- Guides a welding torch cable through a robot's forearm and keeps it apart from the motors and belts there.
- Datum: front face of the guide tube behind it, on the common axis. That tube's bore is 50 mm, with a 0.5 mm chamfer at this face.
- Rear support: a 54.4 mm bore from 0 to 9 mm.
- Front support: a rubber grommet with a 53.2 mm pocket from 239 to 246 mm, then a 50 mm bore.
- Two motors lie across its path at 194 mm, their flat sides 28 mm above and below the axis.
- The cable is 20 mm thick, bows, and twists by ±150° as the forearm rolls.
- No step may catch the cable. Warm, dry room; 4,000 needed each year.

The cable rubs along this piece for its whole life, so I want a slippery material that also insulates. Acetal does both. Its stock tube has much thicker walls, but 4,000 pieces a year take about 1 km, enough to have it extruded to size. The work left is a square saw cut at each end, and a chamfer in the bore at the rear one.

The tube is 54 mm outside and 50 mm inside. The bore is as wide as those of the guide tube and the grommet, but the cable could catch on a sharp rear end: the guide tube's chamfer lays 0.5 mm of it bare, and the play in the rear bore up to 0.2 mm more. So the rear end of the bore has a 0.5 mm chamfer, and the piece goes in with that end first. The 0.2 mm that the play can still lay bare is at least 0.3 mm deeper than either bore, where the cable doesn't reach. The front end is only deburred, since a chamfer there would lay the edge of the grommet's bore bare in turn. The outside drops into the rear bore with 0.2 mm a side and leaves 1 mm to each motor. A thicker wall would have to come out of the cable's bore.

At 246 mm it runs from the guide tube's face to the bottom of the grommet's pocket. The rubber grips it by 0.4 mm a side over 7 mm, which holds and closes the front end without a screw.

The model, in FreeCAD:

```python
"""Cable liner. Carries the guide tube's bore on through the forearm, and shuts motors and belts off from it.

The axis is X, and the guide tube's front face, the brief's datum, lies at X = 219.
"""

import FreeCAD as App
import Part
from FreeCAD import Vector

ROLL_OUT = 216
CABLE_BORE = 50
TUBE_D = 54
TUBE_COLLAR = (60, 3)
CROTCH_X = 468
LINER_X = (ROLL_OUT + TUBE_COLLAR[1], CROTCH_X - 3)
LEAD_IN = 0.5  # in the bore's rear end, where the guide tube's own chamfer would lay a sharp edge bare

start = Vector(LINER_X[0], 0, 0)
axis = Vector(1, 0, 0)
length = LINER_X[1] - LINER_X[0]

liner = Part.makeCylinder(TUBE_D / 2, length, start, axis)
liner = liner.cut(Part.makeCylinder(CABLE_BORE / 2, length, start, axis))

rear_edges = [e for e in liner.Edges if abs(e.CenterOfMass.x - LINER_X[0]) < 0.01]
bore_edge = min(rear_edges, key=lambda e: e.Length)
liner = liner.makeChamfer(LEAD_IN, [bore_edge])

result = liner
Part.show(result)
```
